This plate grips a fixed glass pane from the side away from the locked room, and carries an electric strike. We need 3,000 a year, for dry indoor use.

Datum: door edge, mid-glass, mid-height of the pane's cut-out. The cut-out is 124 deep, 198 high, R17. The gasket face lies 7.75 mm from mid-glass.

- Strike: body 87 high, centred 10.5 up, with its back 14.2 from mid-glass; its terminals reach 111 in. Two M6 screws enter from the edge at 10.5 ± 52.4 up, 6.5 behind mid-glass, on seats 9 in. Its faceplate is 31.8 x 123.8 x 3.
- Opposite plate: four M6 bolts, 12 and 102 in, at ± 85. It has 11 mm locating sockets round them, starting 2 mm on the room side.
- Cover: inside 150 x 252, taped on 18.5 from mid-glass.
- Supply cable: 3.2 mm, from above or below.

The door pulls the strike towards the room with 4.4 kN, which presses this plate onto the glass.

The plate must take 2.2 kN from each strike screw to a glass band that starts 99 mm above and below the middle. It is an aluminium A380 die casting, because ribs and pockets then cost no milling and keep it light.

A gripping band about 26 mm wide laps the glass, with pockets behind a 3 mm web. The walls inside the cut-out stay 4 mm off the glass. Ribs run from the strike's pocket towards the bolt bosses as a truss, so the pull reaches the clamp without relying on the 4 mm floor alone.

Spigots of 10.2 mm at the bolts enter the opposite plate's sockets with about 0.5 mm all round, enough to locate it. A way through the wall lets the cable in at top or bottom.

The pockets have 3 degrees of draft. Only the strike's seats and the six M6 threads are machined, from two directions.

The part in CadQuery (millimetres):

```python
"""Main plate."""

from math import atan2, degrees, hypot

import cadquery as cq

BOTH = (1, -1)
M6 = 6
WIDTH, HEIGHT, THICK = 152, 254, 41
SLOT_D = 32
STRIKE_UP = 10.5  # the strike's middle above the housing's
SHEET = 1
PLAY = 0.4  # round what stands in a cover
GLASS = 9.5
GASKET_T = 1.5
GRIP_Y = GLASS / 2 + 2 * GASKET_T
BLOCK_X, BLOCK_Z, BLOCK_R = SLOT_D - WIDTH, HEIGHT / 2 - SLOT_D, 13  # it stands 4 clear in the pane's cut-out of 124 x 198, R17
RIM_Y, NEAR_RIM_Y = 0, -2  # rims and bolt bosses never meet
TAPE = (60, 19, 1)
PLATE_X, PLATE_Z, PLATE_R = (SHEET + PLAY - WIDTH, -SHEET - PLAY), HEIGHT / 2 - SHEET - PLAY, 8
PLATE_Y = THICK / 2 - SHEET - TAPE[2]
WALL = 3
RIB = 4
FLOOR_Y = 14.5
POCKET_DRAFT = 3
FRONT_X, FRONT_T = -8.5, 5
RIBS_ALONG, RIBS_UP = 5, 5  # pockets behind the gripping band
BOLT_X, BOLT_Z = (-102, -12), BLOCK_Z - 10
BOLTS = [(x, s * BOLT_Z) for x in BOLT_X for s in BOTH]
BOSS_D, SPIGOT_D, SPIGOT_H = 13, 11, 4
DUCT_W, DUCT_X = 5, -55  # the supply cable leaves through the wall and up a groove to the door edge, top or bottom
FACE_W = 31.8
FACE_H = 123.8
FACE_T = 3
MOUNT_Y = 6.5
MOUNT_Z = 52.4
TAB_X = -9
MOUNTS = [(MOUNT_Y, s * MOUNT_Z) for s in BOTH]
MOUNT_BOSS_X, REBATE_H, SEAT_Y, SEAT_R = -17.5, FACE_H + 4, FLOOR_Y + 0.2, 4  # their seats in the main plate
CASE_H = 87
DRAFT = 1.5
STRIKE_ROOM = CASE_H + 4


def about(middle, size):
    return middle - size / 2, middle + size / 2


def panel(sketch, us, vs, mode="a"):
    """A rectangle by its edges."""
    size = abs(us[1] - us[0]), abs(vs[1] - vs[0])
    return sketch.push([(sum(us) / 2, sum(vs) / 2)]).rect(*size, mode=mode).reset()


def rounded_panel(us, vs, r):
    return panel(cq.Sketch(), us, vs).vertices().fillet(r).reset()


def drafted(outline, ys, angle=DRAFT, end_r=0):
    """A block or pocket of a casting: its outline, drawn in x and z, narrows from the first y to the second."""
    body = cq.Workplane("XZ").placeSketch(outline).extrude(abs(ys[1] - ys[0]), taper=angle)
    if end_r:
        body = body.faces("<Y").edges().fillet(end_r)
    if ys[1] > ys[0]:
        body = body.mirror("XZ")
    return body.translate((0, ys[0], 0))


def block(xs, zs, ys, r, angle=DRAFT, end_r=0):
    return drafted(rounded_panel(xs, zs, r), ys, angle, end_r)


def tray_outline():
    """The rooms inside a plate's wall, and before its front wall, which stands back for the strike's tabs."""
    tray = rounded_panel((BLOCK_X + WALL, 20), about(0, 2 * (BLOCK_Z - WALL)), BLOCK_R - WALL)
    for s in BOTH:
        edge = STRIKE_UP + s * STRIKE_ROOM / 2
        tray.push([(x, s * BLOCK_Z) for x in BOLT_X]).slot(2 * (BLOCK_Z - BOLT_Z), BOSS_D, 90, mode="s").reset()
        panel(tray, (FRONT_X - FRONT_T, FRONT_X), (edge, s * BOLT_Z), "s")
        # a truss leads the door's pull from the tab's boss to the glass
        panel(tray, (-WIDTH, FRONT_X), (edge, edge + s * WALL), "s")
        panel(tray, (MOUNT_BOSS_X, FRONT_X), (edge, STRIKE_UP + s * (MOUNT_Z + M6)), "s")
        for x in BOLT_X:
            ax, az = x, s * (BOLT_Z - 4)
            bx, bz = sum(BOLT_X) / 2, edge + s * (RIB + 1) / 2
            tray.push([((ax + bx) / 2, (az + bz) / 2)]).slot(
                hypot(bx - ax, bz - az), RIB, degrees(atan2(bz - az, bx - ax)), mode="s"
            ).reset()
    return (
        tray.clean()
        .vertices()
        .filter(lambda v: v.X < 0 and round(abs(v.Y), 3) not in (BOLT_Z, BLOCK_Z - BLOCK_R))
        .fillet(1.8)
        .reset()
    )


def slot_outline():
    slot = rounded_panel((-WIDTH - 5, 5), about(0, HEIGHT + 10), 3)
    panel(slot, (BLOCK_X + 0.4, 20), about(0, 2 * BLOCK_Z - 0.8), "s")
    slot.vertices().filter(lambda v: v.X < 0 and abs(v.Y) < BLOCK_Z).fillet(BLOCK_R).reset()
    return slot.vertices().filter(lambda v: v.X > 0 and abs(v.Y) < BLOCK_Z).fillet(2).reset()


def duct_outline():
    boss, inside, outside = BOLT_X[1] - BOSS_D / 2 + 0.5, BOLT_Z + 1, BLOCK_Z + 5
    points = [(0, BLOCK_Z), (0, outside), (DUCT_X, outside), (DUCT_X, inside), (boss, inside), (boss, BLOCK_Z - WALL)]
    return cq.Sketch().polygon(points + points[:1]).vertices().fillet(1.5).reset()


def clamp_plate():
    """A ribbed band that grips the glass, round a tray that stands in the glass's cut-out."""
    along, up = (PLATE_X[1] - PLATE_X[0] - WALL) / RIBS_ALONG, (2 * BLOCK_Z - WALL) / RIBS_UP
    pockets = [(about(PLATE_X[0] + WALL / 2 + (i + 0.5) * along, along - WALL), (s * BLOCK_Z, s * (PLATE_Z - WALL)))
               for i in range(RIBS_ALONG) for s in BOTH]
    pockets += [((PLATE_X[0] + WALL, BLOCK_X), about((i - RIBS_UP // 2) * up, up - WALL)) for i in range(RIBS_UP)]

    plate = block(PLATE_X, (-PLATE_Z, PLATE_Z), (PLATE_Y, RIM_Y), PLATE_R)
    plate = plate.cut(drafted(slot_outline(), (RIM_Y, GRIP_Y), POCKET_DRAFT, 0.6))
    plate = plate.cut(drafted(tray_outline(), (RIM_Y, FLOOR_Y), POCKET_DRAFT, 1))
    for xs, zs in pockets:
        plate = plate.cut(block(xs, zs, (PLATE_Y, GRIP_Y + WALL), PLATE_R - WALL, POCKET_DRAFT, 1.5))
    duct = drafted(duct_outline(), (RIM_Y, (NEAR_RIM_Y + DUCT_W) / 2), POCKET_DRAFT, 0.6)
    plate = plate.cut(duct).cut(duct.mirror("XY"))
    rebate = FACE_W / 2 + 1.5  # for the faceplate
    return plate.cut(block((-FACE_T - 1, 5), about(STRIKE_UP, REBATE_H), (FLOOR_Y, rebate), 2, POCKET_DRAFT, 0.6))


def main_plate_casting():
    spigots = cq.Workplane("XZ").pushPoints(BOLTS).circle(SPIGOT_D / 2 - PLAY).extrude(SPIGOT_H, taper=POCKET_DRAFT)
    return clamp_plate().union(spigots)


bolt_holes = cq.Workplane("XZ").pushPoints(BOLTS).circle(M6 / 2).extrude(THICK, both=True)

# the tabs' seats
seats = (
    cq.Workplane("YZ", origin=(TAB_X, 0, 0))
    .placeSketch(rounded_panel((-1, SEAT_Y), about(STRIKE_UP, REBATE_H), SEAT_R))
    .extrude(-TAB_X)
)
mount_holes = (
    cq.Workplane("YZ", origin=(TAB_X, 0, 0))
    .pushPoints([(y, STRIKE_UP + z) for y, z in MOUNTS])
    .circle(M6 / 2)
    .extrude(-(TAB_X - MOUNT_BOSS_X + 3))
)

result = main_plate_casting().cut(bolt_holes).cut(seats).cut(mount_holes)
```
